An angle sensor reads a disc magnet, 10 mm across and 2.5 mm thick, at the rear end of a steel motor shaft. This part joins the two. The shaft ends in a pin 5.02 to 5.028 mm in diameter and 4.5 mm long, standing on a 12 mm shoulder. From that shoulder the magnet's outer face must lie at 8.3 mm; the sensor's board is at 10.5 mm. The part turns at up to 6000 rpm through a fixed 13 mm hole. It must not draw the magnet's field into the shaft, and it sees about 100 °C. Production is 50,000 a year.

The field rules out steel, and the small round shape suits bar turning. Brass C360 is non-magnetic and cuts quickly, which matters at 50,000 a year.

Bore and magnet pocket are cut in one chucking, so the magnet runs true to the shaft. The 5 mm bore is a press fit on the pin and needs no screw or key. The pocket is 10.1 mm across for a film of glue and 2.5 mm deep, so the magnet lies flush and is held round its whole edge by a 0.95 mm wall.

The length of 8.3 mm sets the magnet's place when the part is pressed against the shoulder. Between the pin's end and the magnet remain 1.3 mm without steel. At 12 mm outside, it clears the fixed hole by 0.5 mm all round.

The part in CadQuery (millimetres):

```python
"""Magnet holder."""

import cadquery as cq

EDGE = 0.3
PIN_D = 5
HOLDER_D, HOLDER_L, SENSOR_MAGNET, GLUE_PLAY = 12, 8.3, (10, 2.5), 0.1

result = (
    cq.Workplane("XY")
    .circle(HOLDER_D / 2)
    .extrude(HOLDER_L)
    .faces(">Z")
    .workplane()
    .cboreHole(PIN_D, SENSOR_MAGNET[0] + GLUE_PLAY, SENSOR_MAGNET[1])
    .faces("<Z or >Z")
    .edges()
    .chamfer(EDGE)
)
```
